Inside the round casing of a hand drill's shifter we need a small plate that does two jobs: keep chips out of the stud's slot, and make the shifter click into five positions. Quantity: 8,000 a year.

The casing's bore is 15.9 mm. Its slot is 12.6 mm long and 4.1 wide, with cross notches 5.6 mm long at the five positions. The bore has five vee grooves, 2.25 mm apart and 0.6 deep, with 28 degree flanks; the middle one is at the slot's middle. The plate travels with a 3.5 mm stud, 4.5 mm either way from there. A coil spring round the stud, 4.5 mm outside, presses the plate outward with 5 to 6 N.

There is room for 29 mm of length and 10 mm of width. The thumb should need less than 20 N. Dust and a little oil get in.

The plate must be thin, and hard on its ridge. I stamp and press it from 0.35 mm DC01 strip, then case-harden and blacken it. One thickness throughout and a shallow form keep the tool simple.

It is curved to 7.9 mm radius, to lie in the bore. At 24 mm long it still covers the slot's end by 1.2 mm when the stud is at the far end of its travel. At 7.2 mm wide it overlaps the notches by 0.8 mm on each side, and there its ridge finds the grooves.

The ridge runs across the middle, with flanks at the grooves' 28 degrees and a rounded crest about 0.56 mm high. With up to 6 N from the spring, climbing out takes about 6 x tan(28 + 8.5 degrees) = 4.4 N, friction included. The 3.7 mm hole lets the stud through but not the spring.

The part in CadQuery (millimetres):

```python
"""Cover plate."""

from math import atan, tan
import cadquery as cq

CASING_D = 18
CASING_BORE = 15.9
STEP = 2.25
STUD_D = 3.5
COVER_L = 24
COVER_W = 7.2
COVER_T = 0.35
COVER_HOLE = STUD_D + 0.2
DETENT_DEPTH = 0.6  # five vee grooves in the casing's bore, which meet in points
COVER_R = CASING_BORE / 2 - 0.05
DETENT_SLOPE = 2 * DETENT_DEPTH / STEP


def section(points):
    """The half section of a round piece."""
    outline = [(p[0], p[1]) for p in points]
    half = cq.Sketch().polygon(outline + outline[:1])
    for x, r, radius in (p for p in points if len(p) == 3):
        half = half.reset().vertices(cq.selectors.NearestToPointSelector((x, r, 0))).fillet(radius)
    return half.reset()


def cover_face(half_length, inside):
    """The cover plate's outer or inner face, along it: a pointed ridge that fits the casing's grooves."""
    height = CASING_BORE / 2 + DETENT_DEPTH - 0.02 - COVER_R
    radius, flank = COVER_R - COVER_T * inside, height / DETENT_SLOPE - COVER_T * tan(atan(DETENT_SLOPE) / 2) * inside
    root, crest = (1.5 * COVER_T, 0.5 * COVER_T) if inside else (0.5 * COVER_T, 1.5 * COVER_T)
    return [
        (-half_length, radius),
        (-flank, radius, root),
        (0, radius + flank * DETENT_SLOPE, crest),
        (flank, radius, root),
        (half_length, radius),
    ]


profile = section(cover_face(COVER_L / 2, True) + cover_face(COVER_L / 2, False)[::-1])

cover = (
    cq.Workplane("XY")
    .placeSketch(profile)
    .revolve(180, (0, 0, 0), (1, 0, 0))
    .intersect(cq.Workplane("XY").box(COVER_L, COVER_W, CASING_D, centered=(True, True, False)))
    .cut(cq.Workplane("XY").circle(COVER_HOLE / 2).extrude(CASING_D))
)

result = cover
```
